This deck closes a cabinet and carries a roller bed of about 130 kg. Datum: the middle of its top face, x along the machine.

- It lies on slotted rails 60 wide, centred on y = ±410 and x = ±660; the long rails' slots run at y = ±395.
- Corner posts have inner faces at x = ±630 and y = ±380. The deck is hoisted in between them.
- Door magnets reach in to y = ±415.
- Four towers stand at x = -305 and 375, y = -287 and 207, each with two M8 threads in its foot, 96 apart along x. Each also has a 6.02 mm locating hole, and the pair at x = 375 must go back to the same place.
- Skirts with M5 threads stand at y = -363 and 283, x = -525, -165, 235 and 595.
- Cable bundles 20 thick rise at y = 335, x = -375 and 305.
- A motor plate stands at y = 227, with M5 threads in its foot at x = -568 and -498.
- Along each long side sit a door catch, with M4 screws at x = ±30, y = ±395, and two safety switches, with M4 screws at x = ±69 and ±91, y = ±391. An M4 earth lug sits underneath at x = -150, y = 120.
- Single leads pass through in grommets: the motor's, 8 thick, at x = -480, y = 0; the switches', 4 thick, at x = ±140, y = ±374; and the feed encoder's, 4 thick, at x = 595, y = 249.

Pressing forces stay in the towers. Total mass is tight. Twelve a year.

Stiffness asks for thickness and the mass limit asks for aluminium: 20 mm of 6061 weighs 61 kg, where a steel plate as stiff would weigh 123. With the bed on it, about 1,900 N spread over 1,260 x 760 mm, it sags by some 0.1 mm.

The outline is laser-cut, 1,380 mm long. It is 824 wide between the posts, which leaves 3 mm to the door magnets, and 750 at the ends. That gives 5 mm of play at every post for lowering it in. Four M10 threads take lifting eyes.

The screw holes are drilled in a jig. Tower and skirt screws come from below, countersunk, so the bed can be released from the cabinet. Two reamed seats 494 mm apart take a round pin and a diamond pin: together they fix the bed's place without fighting over the distance. Two 25 mm holes pass the cables in grommets. The edges of the whole outline are broken by 0.3 mm, above and below. That includes the four notches at the posts: left sharp, they could cut the hands that guide the deck in.

The part in CadQuery (millimetres):

```python
"""Deck. z = 0 is its underside, so the brief's datum lies at z = 20."""

import math
import cadquery as cq

CELL = 30
HALF, POST = CELL / 2, 2 * CELL
EDGE_BREAK = 0.3  # chamfer on the cut edges that a hand meets
FRAME_L = 1380
FRAME_D = 880
SIDE_Y = FRAME_D / 2
POST_Y = SIDE_Y - CELL
LONG_RAIL, SHORT_RAIL = FRAME_L - 2 * POST, FRAME_D - 2 * POST
DECK_T, DECK_HALF, DECK_PLAY, LIFTING_EYES = 20, 412, 5, (450, 150)  # the bare deck is hoisted in between the posts by four M10 eyes
CATCH_SCREW_X = 30
INTERLOCK_X = 80
INTERLOCK_W = 26
INTERLOCK_SCREW = 11
BED_X, BED_Y = 35, -40
WALL_Y = 262
WALL_T = 12
SKIRT_T = 10
SKIRT_Y = 318
SKIRT_FEET = (-560, -200, 200, 560)
ROLL_D = 79.6
LOWER_Z = 997
PATH_Z = LOWER_Z + ROLL_D / 2
WHEEL_D = ROLL_D / 2
SHAFT_Z = PATH_Z - WHEEL_D / 2
MIDDLE_CENTRES, END_CENTRES, ROLL_CENTRES = 135, 165, 139.1
ROLL_STEP = math.sqrt(ROLL_CENTRES ** 2 - (SHAFT_Z - LOWER_Z) ** 2)
STATION_X = 1.5 * MIDDLE_CENTRES + ROLL_STEP
SHAFTS_X = sorted([s * x for s in (-1, 1) for x in (MIDDLE_CENTRES / 2, 1.5 * MIDDLE_CENTRES, STATION_X + ROLL_STEP, STATION_X + ROLL_STEP + END_CENTRES)], reverse=True)
MOTOR_LEAN = math.radians(24)
MOTOR_X = SHAFTS_X[-1] + ROLL_CENTRES * math.sin(MOTOR_LEAN)
MOTOR_Y = 262
MOTOR_SQUARE = 90
MOTOR_PLATE_T = 10
MOTOR_OFFSET = 18  # the shaft of a 90 mm spur gearhead (5GU) lies off the middle of its flange
MOTOR_BODY_X = MOTOR_X + MOTOR_OFFSET
MOTOR_FEET = (-35, 35)
MOTOR_BOX_X = MOTOR_SQUARE / 2 + 8
ENCODER_W = 10
SPACERS = {"Reader spacer": (3, 6, 3.2, 10), "Shroud spacer": (4, 8, 4.3, 5)}  # screw, outside, bore, length
READER_Y = WALL_Y + WALL_T + SPACERS["Reader spacer"][-1]
TOWER_T = 30
AXIS_Y = WALL_Y - TOWER_T / 2
TOWER_BOLT_X = 48
LOOM_AT = (-70, 375)
LOOM_D = 25
READER_LEAD_AT = (BED_X + 560, BED_Y + READER_Y + ENCODER_W / 2)
MOTOR_LEAD_AT, CATCH_LEADS_AT, DECK_EARTH_AT = (BED_X + MOTOR_BODY_X + MOTOR_BOX_X, 0), (140, 374), (-150, 120)
BOTH = (-1, 1)
COARSE = {3: 0.5, 4: 0.7, 5: 0.8, 6: 1, 8: 1.25, 10: 1.5, 12: 1.75, 16: 2}
CLEARANCE = {3: 3.4, 4: 4.5, 5: 5.5, 6: 6.6, 8: 9}
SINK = 2  # heads sunk so that screws of stock lengths fill their nuts
PRESSED = -0.02
DIAMOND_SHANK_D = 8
DIAMOND_SHANK_L = 10
DIAMOND_IN = DIAMOND_SHANK_L + 0.2


def corners(x, y):
    return [(a * x, b * y) for a in BOTH for b in BOTH]


def on_bed(points):
    return [(BED_X + x, BED_Y + y) for x, y in points]


def from_below(points):
    """Points in the axes of the underside, whose y runs the other way."""
    return [(x, -y) for x, y in points]


def sunk(size, deeper=0):
    """Clearance hole for a countersunk screw, ISO 10642, whose head lies `deeper` under the face."""
    return CLEARANCE[size], round(2.24 * size + 2 * deeper, 2), 90


def blind(*outline):
    """Cutter for a blind hole, from the radii and heights of its outline."""
    return cq.Workplane("XZ").polyline([(0, 0), *outline]).close().revolve(360, (0, 0), (0, 1)).val()


def tapped(size, length):
    lead = COARSE[size]
    d = round(size - lead + 0.01, 1)
    depth = length + 2.5 * lead
    return blind((size / 2, 0), (size / 2, -length), (d / 2, -length), (d / 2, -depth), (0, -depth - 0.3 * d))


def reamed(d, fit, depth):
    r, drill = (d + fit) / 2, round(d - 0.1, 1)
    return blind((r, 0), (r, -depth), (drill / 2, -depth), (0, -depth - 0.3 * drill))


LOOM_HOLES = [(BED_X + k * STATION_X + LOOM_AT[0], BED_Y + LOOM_AT[1]) for k in BOTH]
DECK_SCREWS = [(x, s * (POST_Y - HALF)) for x in (-550, -180, 180, 550) for s in BOTH]
TOWER_FEET = [(k * STATION_X + u, v) for k in BOTH for u, v in corners(TOWER_BOLT_X, AXIS_Y)]
BED_DOWELS = [(STATION_X, s * AXIS_Y) for s in BOTH]
SKIRT_SCREWS = {s: [(x, s * (SKIRT_Y + SKIRT_T / 2)) for x in SKIRT_FEET] for s in BOTH}
MOTOR_PLATE_SCREWS = [(MOTOR_BODY_X + u, MOTOR_Y + MOTOR_PLATE_T / 2) for u in MOTOR_FEET]
CATCH_Y, INTERLOCK_Y = HALF - POST_Y, INTERLOCK_W - 5 - DECK_HALF
INTERLOCK_SCREWS = [(x + s * INTERLOCK_SCREW, y) for x, y in corners(INTERLOCK_X, INTERLOCK_Y) for s in BOTH]

TOP = cq.Workplane("XY", origin=(0, 0, DECK_T))
UNDERSIDE = cq.Workplane(cq.Plane(origin=(0, 0, 0), xDir=(1, 0, 0), normal=(0, 0, -1)))
M4 = tapped(4, 11)
DIAMOND_SEAT = reamed(DIAMOND_SHANK_D, PRESSED, DIAMOND_IN)

deck = (
    cq.Workplane("XY")
    .rect(FRAME_L, SHORT_RAIL - 2 * DECK_PLAY)
    .extrude(DECK_T)
    .union(cq.Workplane("XY").rect(LONG_RAIL - 2 * DECK_PLAY, 2 * DECK_HALF).extrude(DECK_T))
    .edges("|Z")
    .fillet(DECK_PLAY)
    .faces("|Z")
    .edges()
    .chamfer(EDGE_BREAK)  # the whole outline, with the notches at the posts
)

# holes from the top
deck = (
    deck.copyWorkplane(TOP)
    .pushPoints(LOOM_HOLES)
    .hole(LOOM_D)
    .pushPoints(DECK_SCREWS)
    .cskHole(*sunk(6, SINK))
    .pushPoints(corners(*LIFTING_EYES))
    .hole(10)
    # seats for a round pin, right through, and for a diamond pin, whose hole is blind
    .pushPoints(on_bed(BED_DOWELS[:1]))
    .hole(6 + PRESSED)
    .pushPoints(on_bed(BED_DOWELS[1:]))
    .cutEach(lambda loc: DIAMOND_SEAT.moved(loc), True)
    .pushPoints(corners(CATCH_SCREW_X, CATCH_Y) + INTERLOCK_SCREWS)
    .cutEach(lambda loc: M4.moved(loc), True)
    .pushPoints([MOTOR_LEAD_AT])
    .hole(12)
    .pushPoints([*corners(*CATCH_LEADS_AT), READER_LEAD_AT])
    .hole(8)
)

# holes from the underside
deck = (
    deck.copyWorkplane(UNDERSIDE)
    .pushPoints(from_below(on_bed(TOWER_FEET)))
    .cskHole(*sunk(8))
    .pushPoints(from_below(on_bed(SKIRT_SCREWS[-1] + SKIRT_SCREWS[1] + MOTOR_PLATE_SCREWS)))
    .cskHole(*sunk(5))
    .pushPoints(from_below([DECK_EARTH_AT]))
    .cutEach(lambda loc: M4.moved(loc), True)
)

result = deck
```
